This is one side wall of the slewing head that carries a lifting arm. Measure x from the column axis, positive away from the arm, and z from the head's underside.

- Floor, 40 thick: M8 threads at x -67.5, 2.5, 72.5, z 10; 16 mm dowels standing out 14 at x -49.5, -19.5, 24.5, 54.5, z 20.
- Roof: the same threads at z 630; head top at 640.
- Front and back plates at x -85 and 90: M6 screws at z 24, 400, 615.
- Upper arm pin, 30 mm: x 0, z 570; 7 kN toward the arm.
- Lower pin, 30 mm: x 0, z 445; carried elsewhere, shifts up to 3 mm.
- Two 16 mm adjuster shanks: x ±36, z 390; 2.5 kN together.
- Cylinder trunnion, 45 mm spigot: x -30, z 200; four M6 on a 52 square; 4 kN.
- Optional travel limiter, in a 20 mm hole: x -30, z 340.

The wall passes 1.8 kN m into the floor. The arm runs against its inner face with 0.3 mm play. 120 a year.

The floor joint sets the thickness. The 1.8 kN m load the outer dowels with about 15 kN each (1.8 kN m x 52 / 6,376 mm²). On 16 x 14 mm of contact that is 66 MPa, so the holes must be 14.5 deep. A 20 mm plate leaves 5.5 mm behind them and takes M6 threads in its edges.

S355 plate is laser-cut to 175 x 640 and then faced, because 0.3 mm of play cannot depend on rolled plate. The upper pin, the trunnion spigot and the adjuster shanks get bored or reamed holes, as they carry load.

The lower pin must stay free, so its hole is 38 mm and leaves 4 mm all round. Dowel holes are 0.1 mm over size so that four go on together. The M8 heads lie in counterbores; the trunnion's M6 threads go right through.

The model, in build123d:

```python
"""Near head side, drawn flat: y is the brief's z, and z runs through the plate from its inner face (0) to its outer face (20)."""

import math
from collections import namedtuple
from build123d import *

PIVOT_Z = 2265  # upper link's pins, arm level
PIVOT_GAP = 125
LOWER_Z = PIVOT_Z - PIVOT_GAP
DECK_T = 80
CASTOR_H = 170
DECK_TOP = CASTOR_H + DECK_T
COLUMN_L = 1180
FOOT_FLANGE_T = 20
TOP_FLANGE_T = 30
G12 = 20.96
G12_CORE = 19.25
COLUMN_Z = DECK_TOP + FOOT_FLANGE_T
COLUMN_TOP = COLUMN_Z + COLUMN_L + TOP_FLANGE_T
DISC_T = 5
Disc = namedtuple("Disc", "d bore ring count turn hole pcd screws m")
SLEW_DISC = Disc(350, 104, 310, 24, 0, 11, 138, 6, 6)
HUB_FLANGE_T = 20
HUB_RECESS = 3
HUB_H = 155
HUB_Z = COLUMN_TOP + HUB_FLANGE_T - HUB_RECESS
SLEW_DISC_Z = HUB_Z + HUB_H
ANGLE_LEGS = (100, 50)
HEAD_Z, HEAD_H, HEAD_W, HEAD_FRONT, HEAD_BACK = 1695, 640, 256, -85, 90
SIDE_T = 20
FLOOR_T = 40
HEAD_SCREWS_X = [(HEAD_FRONT + HEAD_BACK) / 2 + k * 70 for k in (-1, 0, 1)]
HEAD_DOWELS_X = [(HEAD_FRONT + HEAD_BACK) / 2 + x for x in (-52, -22, 22, 52)]  # they carry the arm's moment into the floor
HEAD_SCREWS_Z = (24, 400, 615)
DOWEL_D = 16
DOWEL_L = 28
DOWEL_PLAY = 0.1
LIMIT_HOLE_D, LIMIT_HOLE_Z, LOWER_PIN_HOLE = 20, 2035, 38
ADJUSTER_DROP = 180
ADJUSTER_X = 36
ADJUSTER_SHANK = 16
PIN_D = 30
TRUNNION_X, TRUNNION_Z = -30, 1895
TRUNNION_SCREWS = 52
TRUNNION_SPIGOT = 45
UP = (0, 0, 1)
DOWN = (0, 0, -1)
EAST = (1, 0, 0)
WEST = (-1, 0, 0)
BASE = (Align.CENTER, Align.CENTER, Align.MIN)
SIDES = (-1, 1)
PITCH = {4: 0.7, 5: 0.8, 6: 1, 8: 1.25, 10: 1.5, 12: 1.75, 16: 2, 24: 3}
CLEARANCE = {4: 4.5, 5: 5.5, 6: 6.6, 8: 9, 10: 11, 12: 13.5, 16: 17.5}
HEAD_D = {4: 7, 5: 8.5, 6: 10, 8: 13, 10: 16, 12: 18}  # ISO 4762, DIN 7984
LOW_HEAD = {6: 4, 8: 5}  # DIN 7984
DRILL_POINT = 118
REAM_STOCK = 0.3
REAM_RUN = 0.5
LEAD_ANGLE = 30
Holes = namedtuple("Holes", "kind points along d depth through tap thread pitch sink recess lead", defaults=(0, 0, 0, 0, None, 0))


def tan(degrees):
    return math.tan(math.radians(degrees))


def corners_of(across, along, z, x=0, y=0):
    return [(x + i * across / 2, y + j * along / 2, z) for i in SIDES for j in SIDES]


def drilled(points, along, d, depth, through=True):
    return Holes("drill", points, along, d, depth, through)


def reamed(points, along, d, depth, through=True):
    return Holes("ream", points, along, d, depth, through)


def bored(points, along, d, depth, through=True):
    return Holes("bore", points, along, d, depth, through)


def tapped(points, along, m, thread, through=False, pitch=None):
    pitch = pitch or PITCH[m]
    core = G12_CORE if m == G12 else round(m - pitch + 0.01, 1)
    return Holes("tap", points, along, core, thread if through else thread + 2 * pitch, through, m, thread, pitch)


def for_screw(points, along, m, depth, head="proud"):
    """Clearance holes for a head that stands proud, or is countersunk, or lies in a counterbore ("cap", "low")."""
    holes = drilled(points, along, CLEARANCE[m], depth)
    if head == "sunk":
        return holes._replace(sink=2.24 * m)
    if head == "proud":
        return holes
    return holes._replace(recess=(HEAD_D[m] + 1, (LOW_HEAD[m] if head == "low" else m) + 0.5))


def drill(*sets):
    """Cuts each set of holes in the part that is being built."""
    for holes in sets:
        with Locations(*[Plane(point, z_dir=holes.along) for point in holes.points]):
            if holes.depth > holes.thread:
                Cylinder(holes.d / 2, holes.depth, align=BASE, mode=Mode.SUBTRACT)
            if holes.kind in ("drill", "ream") and not holes.through:
                pilot, beyond = ((holes.d - REAM_STOCK) / 2, REAM_RUN) if holes.kind == "ream" else (holes.d / 2, 0)
                Cylinder(pilot, holes.depth + beyond, align=BASE, mode=Mode.SUBTRACT)
                with Locations((0, 0, holes.depth + beyond)):
                    Cone(pilot, 0, pilot / tan(DRILL_POINT / 2), align=BASE, mode=Mode.SUBTRACT)
            if holes.tap:
                Cylinder(holes.tap / 2, holes.thread, align=BASE, mode=Mode.SUBTRACT)
            if holes.recess:
                Cylinder(holes.recess[0] / 2, holes.recess[1], align=BASE, mode=Mode.SUBTRACT)
            if holes.sink:
                Cone(holes.sink / 2, holes.d / 2, (holes.sink - holes.d) / 2, align=BASE, mode=Mode.SUBTRACT)
            if holes.lead:
                Cone(holes.d / 2 + holes.lead * tan(LEAD_ANGLE), holes.d / 2, holes.lead, align=BASE, mode=Mode.SUBTRACT)


Lock = namedtuple("Lock", "foot leg length over_disc pin screws m")
SLEW_LOCK = Lock(*ANGLE_LEGS[::-1], 160, 6, (0, (SLEW_DISC.ring - HEAD_W) / 2), (60, 80), 12)
SLEW_LOCK_Z = SLEW_DISC_Z + DISC_T + SLEW_LOCK.over_disc


def lock_taps(lock, x, y, thickness):
    """In a far plate, whose outer face is z = 0, for a bracket with its heel at x and y."""
    across, up = lock.screws
    return tapped([(x + side * across, y + up, 0) for side in SIDES], UP, lock.m, thickness, through=True)


def outer_face(thickness, hand):
    """Height of a side plate's outer face, and the way into it: hand is -1 for the near plate and 1 for the far one."""
    return (thickness, DOWN) if hand < 0 else (0, UP)


def side_holes(hand):
    face, inward = outer_face(SIDE_T, hand)
    inner, outward = outer_face(SIDE_T, -hand)
    return [
        for_screw([(x, SIDE_T / 2, face) for x in HEAD_SCREWS_X], inward, 8, SIDE_T, "cap"),
        for_screw([(x, HEAD_H - SIDE_T / 2, face) for x in HEAD_SCREWS_X], inward, 8, SIDE_T, "cap"),
        bored([(0, PIVOT_Z - HEAD_Z, face)], inward, PIN_D, SIDE_T),
        bored([(TRUNNION_X, TRUNNION_Z - HEAD_Z, face)], inward, TRUNNION_SPIGOT, SIDE_T),
        reamed([(side * ADJUSTER_X, PIVOT_Z - ADJUSTER_DROP - HEAD_Z, face) for side in SIDES], inward, ADJUSTER_SHANK, SIDE_T),
        tapped(corners_of(TRUNNION_SCREWS, TRUNNION_SCREWS, face, TRUNNION_X, TRUNNION_Z - HEAD_Z), inward, 6, SIDE_T, through=True),
        bored([(x, FLOOR_T / 2, inner) for x in HEAD_DOWELS_X], outward, DOWEL_D + DOWEL_PLAY, DOWEL_L / 2 + 0.5, through=False),
        tapped([(HEAD_FRONT, z, SIDE_T / 2) for z in HEAD_SCREWS_Z], EAST, 6, 15),
        tapped([(HEAD_BACK, z, SIDE_T / 2) for z in HEAD_SCREWS_Z], WEST, 6, 15),
        *[lock_taps(SLEW_LOCK, 0, SLEW_LOCK_Z - HEAD_Z, SIDE_T)] * (hand > 0),
    ]


hand = -1

with BuildPart() as side:
    with BuildSketch():
        with Locations((HEAD_FRONT, 0)):
            Rectangle(HEAD_BACK - HEAD_FRONT, HEAD_H, align=Align.MIN)
        with Locations((0, LOWER_Z - HEAD_Z)):
            Circle(LOWER_PIN_HOLE / 2, mode=Mode.SUBTRACT)  # leaves the lower pin free to be set
        with Locations((TRUNNION_X, LIMIT_HOLE_Z - HEAD_Z)):
            Circle(LIMIT_HOLE_D / 2, mode=Mode.SUBTRACT)  # for the optional travel limiter
    extrude(amount=SIDE_T)
    drill(*side_holes(hand))

result = side.part
```
